A classroom robot rolls on two push-on wheels, and this is the wheel body, 6,000 a year, which pupils pull off and refit by hand. Taking the tyre's inner side as datum, the motor shaft is 5.4 mm across with flats 3.7 mm apart, which start 3.3 mm inboard and end 4.2 mm outboard; the rubber tyre is 26 mm wide and 66 mm across, and its beads need a seat of 48 mm diameter, 21.6 mm wide between 52 mm lips, with two opposite keys 2 mm wide and 0.8 mm high. The frame's side plate lies 2.8 mm inboard, with a 12 mm hole round the shaft, and the screw heads on it come within 0.4 mm of the datum at 22.4 mm radius; each wheel carries about 2.5 N and up to 0.05 N m.

Six thousand a year with a keyed seat and a shaped bore calls for injection moulding. ABS is tough enough for the small loads and takes the chrome plating. The seat lies between two lips, so two slides form it, while the rest pulls along the axis.

The hub reaches 3.3 mm inboard to cover all 7.5 mm of the flats. Its end, 8.6 mm across, thus enters the side plate's hole by 0.5 mm, with 1.7 mm to spare all round. A drafted bore alone would hold only at the shaft's tip, so a rib 0.6 mm wide stands on each flat and is crushed by 0.05 mm. That gives grip, yet a hand can still pull the wheel off. The bore must be plugged while the wheel is plated: some 0.03 mm of metal on each face would add more than half to the crush and tighten the bore on the shaft's tip.

Five spokes 2.6 mm thick join the hub to a 1.7 mm barrel, each with a thin rib behind it, and the centre cap is cored from behind to avoid a thick lump. The inner lip stands back 0.7 mm, which leaves 1.1 mm to the screw heads. Its outer edge is chamfered by 0.6 mm to lead the tyre on.

The part in FreeCAD (millimetres):

```python
"""Rim."""

import math
import FreeCAD as App
import Part
from FreeCAD import Vector

GEARBOX_T = 18.8
SHAFT_D = 5.4
SHAFT_FLATS = 3.7
SHAFT_ROUND = 1.5
TAB_OUT = 11.7
PLATE_IN = TAB_OUT + GEARBOX_T
TYRE_W = 26
TYRE_IN = 35.3
LIP_R, LIP_T, SEAT_R, RIM_WALL = 26, 2.2, 24, 1.7
LIP_LEAD = 0.6  # leads the beads over the inner lip
LIP_SUNK = 0.7  # the inner lip stands back from the heads of the motor screws
SEAT_KEY_W, SEAT_KEY_H = 2, 0.8  # two ribs across the seat drive the beads
SPOKES = 5
SPOKE_FACE = 24
SPOKE_T = 2.6
SPOKE_TIP_HALF = 3.5
SPOKE_ROOT_R = 10
HUB_D, CAP_RING_R, CAP_R, CAP_TOP_R, DIMPLE_AT = 8.6, 9.3, 6.5, 3.8, 13
HUB_PLAY, CRUSH_W, CRUSH_H = 0.13, 0.6, 0.05  # the drafted bore closes on the tip of the shaft, which crushes a rib on each flat
HUB_END = PLATE_IN + SHAFT_ROUND - TYRE_IN
DRAFT, RIM_FILLET = 1, 0.5
ORIGIN, X_DIR, Z_DIR = Vector(0, 0, 0), Vector(1, 0, 0), Vector(0, 0, 1)


def sin(degrees):
    return math.sin(math.radians(degrees))


def cos(degrees):
    return math.cos(math.radians(degrees))


def tan(degrees):
    return math.tan(math.radians(degrees))


def unit(v):
    return Vector(v).normalize()


def line(a, b):
    return Part.LineSegment(a, b).toShape()


def arc(a, b, c):
    return Part.Arc(a, b, c).toShape()


def polygon_face(points):
    return Part.Face(Part.makePolygon(points + points[:1]))


def polar(shape, count, start=0):
    return [shape.rotated(ORIGIN, Z_DIR, start + 360 / count * k) for k in range(count)]


BARREL_R = SEAT_R - RIM_WALL
SPOKE_BACK = SPOKE_FACE - SPOKE_T


def shaft_hole(less, height, taper):
    """The flatted section of the shaft, narrowing upward from the end of the hub."""
    r, x, y = (SHAFT_D - less) / 2, SHAFT_D / 2, (SHAFT_FLATS - less) / 2
    d = height * tan(taper)
    cone = Part.makeCone(r, r - d, height)
    wedge = Part.makeWedge(-x, 0, -y, -y + d, -x + d, x, height, y, y - d, x - d)
    hole = cone.common(wedge.rotated(ORIGIN, X_DIR, 90))
    return hole.translated(Vector(0, 0, HUB_END))


def rim_windows():
    """The five openings between the spokes, wider toward the outer face."""
    half = 180 / SPOKES
    tip = BARREL_R - 0.6
    spread = half - math.degrees(math.asin(SPOKE_TIP_HALF / tip))
    root = SPOKE_ROOT_R - 1.2
    root_fillet, tip_fillet = 4, 0.8
    side = math.degrees(math.atan2(tip * sin(spread), tip * cos(spread) - root))

    # centres of the corner fillets
    root_x = root + root_fillet / sin(side)
    across = root * sin(side) + tip_fillet
    along = math.sqrt((tip - tip_fillet) ** 2 - across ** 2)
    tip_x = across * sin(side) + along * cos(side)
    tip_y = along * sin(side) - across * cos(side)
    end = math.degrees(math.atan2(tip_y, tip_x))
    normal = side + 90

    def outline(grow, z):
        def at(x, y, r, angle):
            return Vector(x + (r + grow) * cos(angle), y + (r + grow) * sin(angle), z)

        root_arc = [at(root_x, 0, root_fillet, a) for a in (normal, 180, -normal)]
        low_arc = [at(tip_x, -tip_y, tip_fillet, a) for a in (-normal, -(normal + end) / 2, -end)]
        high_arc = [at(tip_x, tip_y, tip_fillet, a) for a in (end, (normal + end) / 2, normal)]
        return Part.Wire([
            arc(*root_arc),
            line(root_arc[2], low_arc[0]),
            arc(*low_arc),
            arc(low_arc[2], at(0, 0, tip, 0), high_arc[0]),
            arc(*high_arc),
            line(high_arc[2], root_arc[0]),
        ])

    opening = Part.makeLoft([outline(0, SPOKE_BACK), outline(SPOKE_T * tan(5), SPOKE_FACE)], True, True)
    return polar(opening, SPOKES, half)


def rim_section(hub_top, hollow):
    points = [(0, HUB_END), (HUB_D / 2 - 0.4, HUB_END), (HUB_D / 2, HUB_END + 0.4), (hub_top, hollow), (CAP_R - 1, hollow), (CAP_R + 0.3, SPOKE_BACK), (BARREL_R - 0.2, SPOKE_BACK),
              (BARREL_R + 0.2, LIP_SUNK + 0.8), (BARREL_R + 1, LIP_SUNK), (LIP_R - LIP_LEAD, LIP_SUNK), (LIP_R, LIP_SUNK + LIP_LEAD),
              (LIP_R, LIP_T - 0.1), (SEAT_R, LIP_T), (SEAT_R, TYRE_W - LIP_T),
              (LIP_R, TYRE_W - LIP_T + 0.1), (LIP_R, TYRE_W), (LIP_R - 1.3, TYRE_W), (LIP_R - 1.8, TYRE_W - 0.5), (BARREL_R + 0.7, TYRE_W - 0.5),
              (BARREL_R, SPOKE_FACE), (CAP_RING_R + 0.4, SPOKE_FACE), (CAP_RING_R, SPOKE_FACE + 0.6), (CAP_RING_R - 0.8, SPOKE_FACE + 0.6),
              (CAP_R + 1, SPOKE_FACE - 0.4), (CAP_R, SPOKE_FACE - 0.4)]
    filleted = [(hub_top, hollow), (CAP_R - 1, hollow), (BARREL_R - 0.2, SPOKE_BACK), (CAP_R + 1, SPOKE_FACE - 0.4),
                (BARREL_R, SPOKE_FACE), (CAP_RING_R + 0.4, SPOKE_FACE)]
    edges = []
    last = Vector(points[0][0], 0, points[0][1])
    for before, corner, after in zip(points, points[1:], points[2:]):
        p = Vector(corner[0], 0, corner[1])
        if corner in filleted:
            a = unit(Vector(before[0], 0, before[1]) - p)
            b = unit(Vector(after[0], 0, after[1]) - p)
            half = a.getAngle(b) / 2
            reach = RIM_FILLET / math.tan(half)
            middle = p + unit(a + b) * (RIM_FILLET / math.sin(half) - RIM_FILLET)
            edges += [line(last, p + a * reach), arc(p + a * reach, middle, p + b * reach)]
            last = p + b * reach
        else:
            edges.append(line(last, p))
            last = p

    # the domed edge of the cap, with a fillet at its foot
    dome_r = 3.2
    foot = Vector(CAP_R, 0, SPOKE_FACE - 0.4)
    top = Vector(CAP_TOP_R, 0, SPOKE_FACE + 1.3)
    chord = top - foot
    centre = (foot + top) * 0.5 + unit(Vector(-chord.z, 0, chord.x)) * math.sqrt(dome_r ** 2 - (chord.Length / 2) ** 2)
    fillet_z = foot.z + RIM_FILLET
    fillet_x = centre.x + math.sqrt((dome_r + RIM_FILLET) ** 2 - (fillet_z - centre.z) ** 2)
    fillet_centre = Vector(fillet_x, 0, fillet_z)
    start = Vector(fillet_x, 0, foot.z)
    join = centre + unit(fillet_centre - centre) * dome_r
    fillet_middle = fillet_centre + unit((start - fillet_centre) + (join - fillet_centre)) * RIM_FILLET
    dome_middle = centre + unit((join - centre) + (top - centre)) * dome_r
    axis_top, axis_end = Vector(0, 0, SPOKE_FACE + 1.3), Vector(0, 0, HUB_END)
    edges += [line(last, start), arc(start, fillet_middle, join), arc(join, dome_middle, top),
              line(top, axis_top), line(axis_top, axis_end)]
    return Part.Face(Part.Wire(edges))


def make_rim():
    """z = 0 is the inner side of the wheel. The hub grips the gear motor's 5.4 mm shaft on its 3.7 mm flats."""
    hollow = SPOKE_FACE - 1.1  # the cap is cored from behind
    hub_top = HUB_D / 2 + (hollow - HUB_END) * tan(DRAFT * 0.6)
    rim = rim_section(hub_top, hollow).revolve(ORIGIN, Z_DIR, 360)
    rim = rim.cut(rim_windows())

    key_in, key_out = SEAT_R - 0.2, SEAT_R + SEAT_KEY_H
    key_base = SEAT_KEY_W / 2
    key_tip = key_base - (SEAT_KEY_H + 0.2) / tan(85)
    key = polygon_face([Vector(key_in, -key_base, LIP_T / 2), Vector(key_out, -key_tip, LIP_T / 2),
                        Vector(key_out, key_tip, LIP_T / 2), Vector(key_in, key_base, LIP_T / 2)])
    key = key.extrude(Vector(0, 0, TYRE_W - LIP_T))
    rim = rim.multiFuse(polar(key, 2)).removeSplitter()

    dimple = Part.makeCone(0.4, 0.6, 0.6, Vector(DIMPLE_AT, 0, SPOKE_FACE - 0.6))
    rim = rim.cut(polar(dimple, SPOKES))

    # a rib behind each spoke
    rib_at = (HUB_D / 2 + BARREL_R) / 2 - 0.2
    rib_l, rib_w, rib_h = BARREL_R - HUB_D / 2 + 1.2, 0.6 * RIM_WALL, 5.5

    def rib_outline(less, z):
        x, y = rib_l / 2 - less, rib_w / 2 - less
        return Part.makePolygon([Vector(rib_at - x, -y, z), Vector(rib_at + x, -y, z), Vector(rib_at + x, y, z),
                                 Vector(rib_at - x, y, z), Vector(rib_at - x, -y, z)])

    rib_top = hollow + 0.1
    rib = Part.makeLoft([rib_outline(0, rib_top), rib_outline(rib_h * tan(DRAFT), rib_top - rib_h)], True, True)
    rim = rim.multiFuse(polar(rib, SPOKES)).removeSplitter()

    rim = rim.cut(shaft_hole(-HUB_PLAY, SPOKE_FACE - 0.4 - HUB_END, DRAFT / 2))
    rim = rim.cut(shaft_hole(-0.7, 0.9, 30))

    flat = SHAFT_FLATS / 2
    x = -CRUSH_W / 2
    crush = polygon_face([Vector(x, flat + 0.3, HUB_END + 0.7), Vector(x, flat - CRUSH_H, HUB_END + 2),
                          Vector(x, flat - CRUSH_H, SPOKE_FACE), Vector(x, flat + 0.3, SPOKE_FACE)])
    crush = crush.extrude(Vector(CRUSH_W, 0, 0))
    return rim.multiFuse(polar(crush, 2)).removeSplitter()


result = make_rim()
Part.show(result)
```
